- Purpose: carry the gear motor of a conveyor upright on a base plate, with its output shaft level and 98 mm above the plate.
- Gearhead: 70 mm square, its centre 15 mm below the output shaft. Pilot boss 29.9 mm in diameter and 3 mm long, round the shaft. Four M5 threads on a 58 mm square about the gearhead's centre.
- Base plate: two 5.5 mm holes, 44 mm apart, astride the shaft's vertical plane and 5 mm in front of the gearhead's face. Screw heads are sunk underneath.
- In front, a 25 mm coupling begins 19 mm from the gearhead's face; the output shaft must reach it.
- Loads: motor 1.3 kg, 136 mm long; 3 N m peak torque; a hand leaning with 100 N on the motor's far end.
- 100 a year, indoors.

A flat plate standing on edge does the whole job, so it is milled from 6061 aluminium, 70 x 127 x 10 mm. At this volume a bent or cast bracket would need tooling, or lose the square face that aims the shaft.

A 30 mm bore at 98 mm height takes the gearhead's boss and so sets the shaft's position. Both its mouths are chamfered by 0.5 mm. Four 5.5 mm holes, at 54 and 112 mm height, only clamp.

The lower edge has two M5 threads, 12 mm deep and 44 mm apart, at mid-thickness. The screws come from below, so no foot flange takes room on the deck.

The 10 mm thickness gives these screws a lever of 5 mm. The hand and the motor's weight make about 14.4 N m, which pulls each screw with 1.4 kN. M5 bears that easily. Across the bore, where 40 mm of width is left, the plate sees about 22 MPa.

The model, in FreeCAD:

```python
"""Motor plate, drawn lying down: y runs up from the base plate's top face. Its face z = 0 takes the gearhead."""

import math
import FreeCAD as App
import Part
from FreeCAD import Vector

UP = Vector(0, 0, 1)
DOWN = Vector(0, 0, -1)
FRONT = Vector(0, -1, 0)
SIDES = (-1, 1)
PITCH = {3: 0.5, 4: 0.7, 5: 0.8, 6: 1.0, 8: 1.25}
TAP_DRILL = {3: 2.5, 4: 3.3, 5: 4.2, 6: 5.0, 8: 6.8}
CLEAR = {3: 3.4, 4: 4.5, 5: 5.5, 6: 6.6, 8: 9.0}
DRILL_POINT = 140
LEAD_IN = 0.5
SMALL = 20
LEG_L = 68
AXIS_Z = SMALL + LEG_L + SMALL / 2
PLATE_R = 1
MOTOR_PLATE_H = 127
STAND_T = 10
STAND_PITCH = 44
STAND_THREAD = 12
GEAR_W = 70
GEAR_PITCH = 58
GEAR_OFFSET = 15
GEAR_BOSS_D = 30
MOTOR_HOLE = GEAR_BOSS_D
GEAR_HOLES = [(i * GEAR_PITCH / 2, j * GEAR_PITCH / 2 - GEAR_OFFSET) for i in SIDES for j in SIDES]  # from the output shaft


def bore(d, depth, point, way=UP):
    """A plain hole down from point, in a face that looks along way."""
    return Part.makeCylinder(d / 2, depth, point, way * -1)


def drilled_depth(d, thread):
    return thread + 3 * PITCH[d]


def tapped(d, thread, point, way=UP):
    """A blind tapped hole down from point: thread, tap drill and its point."""
    r, depth = TAP_DRILL[d] / 2, drilled_depth(d, thread)
    tip = Part.makeCone(r, 0, r / math.tan(math.radians(DRILL_POINT / 2)), point - way * depth, way * -1)
    return [bore(d, thread, point, way), bore(2 * r, depth, point, way), tip]


def mouth(d, size, point, way=UP):
    """A 90 degree countersink on a hole of d at point."""
    return Part.makeCone(d / 2, d / 2 + size, size, point - way * size, way)


def stand_holes():
    """The two threads in the lower edge of a plate that stands on the deck."""
    holes = []
    for s in SIDES:
        holes += tapped(5, STAND_THREAD, Vector(s * STAND_PITCH / 2, 0, STAND_T / 2), FRONT)
    return holes


def motor_plate_blank():
    blank = Part.makeBox(GEAR_W, MOTOR_PLATE_H, STAND_T, Vector(-GEAR_W / 2, 0, 0))
    corners = [
        e for e in blank.Edges
        if abs(e.CenterOfMass.y - MOTOR_PLATE_H) < 1e-6 and abs(e.CenterOfMass.z - STAND_T / 2) < 1e-6
        and abs(e.Length - STAND_T) < 1e-6
    ]
    return blank.makeFillet(PLATE_R, corners)


plate = motor_plate_blank()
cuts = [bore(MOTOR_HOLE, STAND_T, Vector(0, AXIS_Z, STAND_T))]
cuts += [bore(CLEAR[5], STAND_T, Vector(x, AXIS_Z + y, STAND_T)) for x, y in GEAR_HOLES]
cuts.append(mouth(MOTOR_HOLE, LEAD_IN, Vector(0, AXIS_Z, STAND_T)))
cuts.append(mouth(MOTOR_HOLE, LEAD_IN, Vector(0, AXIS_Z, 0), DOWN))
cuts += stand_holes()
for tool in cuts:
    plate = plate.cut(tool)

result = plate.removeSplitter()
Part.show(result)
```
